We need the fixed fork of a robot neck's gimbal. The origin is where the axes cross: x is the nod axis, y points back and z up.

- A cross, 35.6 mm wide, hangs on x in two flanged 5 × 10 × 4 bearings.
- Below, at z -31, is a 36 mm flange with M3 threads on 24 × 16 mm, an 18 mm spigot 2 mm high, and a 15 mm cable bore.
- Two push rods end in balls at x ±28, y 14, z 0. Each ball stands 5 mm off its seat on an M3 screw, and carries up to 300 N if a servo stalls at the corner of its travel.
- A 5 mm pin along x, at y 43, z -15, takes a spring's 32 N.
- Two 5 mm stop pins lie along x at y 0, z -17.8.
- The head's own fork is 24 mm wide in x and 46 mm long in y, and reaches from z -8 to 25.5. It must swing 45° back while leaning 20° aside.

Ten a year, indoors.

The bearings have to be in line and the rods pull hard, so the fork is milled in one piece from 6061-T6, with both 9.99 mm seats reamed together. Three set-ups are acceptable for ten a year.

The ears are 5 mm thick and 36 mm apart, which leaves the cross 0.2 mm a side. Their outer faces at x ±23 are the seats for the rods' balls. A ball's 300 N acts 7.5 mm from the ear's middle: 2,250 N mm on a 24 × 5 mm section is about 23 MPa.

Both ears run back to the spring's pin. An 18 mm radius hollows their upper edge, because the head's fork comes further aside than the ears' gap when it leans and looks up together. Pin holes are 4.97 mm, for a press fit.

The floor is 5 mm thick, with an 18 mm hole for spigot and cables. It ends at y 17 with 8 mm corner radii, since the rising underside would leave a thin edge beyond.

CAD program (FreeCAD, mm):

```python
"""Neck yoke. Its ears run back to the push rods' balls and the spring's pin."""

import math
import FreeCAD as App
import Part
from FreeCAD import Vector

SIDES = (1, -1)
CLEAR = {2: 2.4, 3: 3.4, 4: 4.5, 5: 5.5}  # clearance holes
TIGHT = 0.03
SHAFT_PILOT = (18, 2)
GIMBAL_SEAT = 9.99
YOKE_GAP, YOKE_EAR, YOKE_BASE, YOKE_HALF, YOKE_NOSE = 36, 5, 5, 12, 8
NECK_YOKE_DEPTH = 31
YOKE_W = YOKE_GAP + 2 * YOKE_EAR
YOKE_SCREWS = [(s * 12, v * 8) for s in SIDES for v in SIDES]
ROD_ARM, SPRING_AT, YOKE_TAIL = 14, (43, -15), 4.5  # from the gimbal: y of the rods' balls; y, z of the spring's pin; the ear's radius round the balls' screws, 0.5 more round the pin
YOKE_RELIEF = (37, 7.5, 18)  # y, z and radius of the hollow in each ear, where the head yoke passes when it looks up
YOKE_SILL, YOKE_CORNER = 17, 8  # y where the neck yoke's floor ends, before it runs thin; radius from there into the ears
SPRING_PIN = 5
BACK_STOP_AT, BACK_STOP = (0, -17.8), (SPRING_PIN, 10)  # y, z and size of two pins in the neck yoke's ears, which stop the cross at 45 degrees back


def block(xs, ys, zs):
    """A box between two values of x, of y and of z."""
    return Part.makeBox(*(max(v) - min(v) for v in (xs, ys, zs)), Vector(min(xs), min(ys), min(zs)))


def cross_pin(d, y, z):
    """A cylinder along X, as long as the yoke is wide."""
    return Part.makeCylinder(d / 2, YOKE_W, Vector(-YOKE_W / 2, y, z), Vector(1, 0, 0))


def rounded(circles, x):
    """A face at x with straight sides between circles (y, z, r) given counter-clockwise; one of negative radius makes a hollow."""
    # the angle at which the belt leaves each circle, and meets the next
    turns = []
    for (y, z, r), (u, v, q) in zip(circles, circles[1:] + circles[:1]):
        turns.append(math.atan2(v - z, u - y) - math.acos((r - q) / math.hypot(u - y, v - z)))
    arcs = []
    for k, (y, z, r) in enumerate(circles):
        start = turns[k - 1]
        sweep = (turns[k] - start) % (2 * math.pi)
        if r < 0:
            sweep -= 2 * math.pi
        arcs.append([Vector(x, y + r * math.cos(a), z + r * math.sin(a)) for a in (start, start + sweep / 2, start + sweep)])
    edges = []
    for arc, following in zip(arcs, arcs[1:] + arcs[:1]):
        edges.append(Part.Arc(*arc).toShape())
        edges.append(Part.LineSegment(arc[2], following[0]).toShape())
    return Part.Face(Part.Wire(edges))


yoke_foot = lambda depth: [(s * (YOKE_HALF - 1), 1 - depth, 1) for s in (-1, 1)]
NECK_YOKE_OUTLINE = [*yoke_foot(NECK_YOKE_DEPTH), (*SPRING_AT, YOKE_TAIL + 0.5), (*YOKE_RELIEF[:2], -YOKE_RELIEF[2]), (ROD_ARM, 0, YOKE_TAIL), (0, 0, YOKE_NOSE)]


def yoke(circles, depth):
    """A fork about X with its base below; both bearing seats are reamed in line."""
    floor = YOKE_BASE - depth
    fork = rounded(circles, -YOKE_W / 2).extrude(Vector(YOKE_W, 0, 0))
    fork = fork.cut(block((-YOKE_GAP / 2, YOKE_GAP / 2), (-50, 50), (floor, 20)))
    fork = fork.cut(cross_pin(GIMBAL_SEAT, 0, 0))
    fork = fork.cut(Part.makeCylinder(SHAFT_PILOT[0] / 2, YOKE_BASE, Vector(0, 0, -depth)))
    for x, y in YOKE_SCREWS:
        fork = fork.cut(Part.makeCylinder(CLEAR[3] / 2, YOKE_BASE, Vector(x, y, -depth)))
    return fork


piece = yoke(NECK_YOKE_OUTLINE, NECK_YOKE_DEPTH)
sill = block((-YOKE_GAP / 2, YOKE_GAP / 2), (YOKE_SILL, YOKE_SILL + YOKE_GAP), (-NECK_YOKE_DEPTH, YOKE_BASE - NECK_YOKE_DEPTH))
sill = sill.makeFillet(YOKE_CORNER, [e for e in sill.Edges if e.BoundBox.ZLength > YOKE_BASE / 2])
piece = piece.cut(sill)
for spot, d in (((ROD_ARM, 0), 3), (SPRING_AT, SPRING_PIN - TIGHT), (BACK_STOP_AT, BACK_STOP[0] - TIGHT)):
    piece = piece.cut(cross_pin(d, *spot))

result = piece.removeSplitter()
Part.show(result)
```
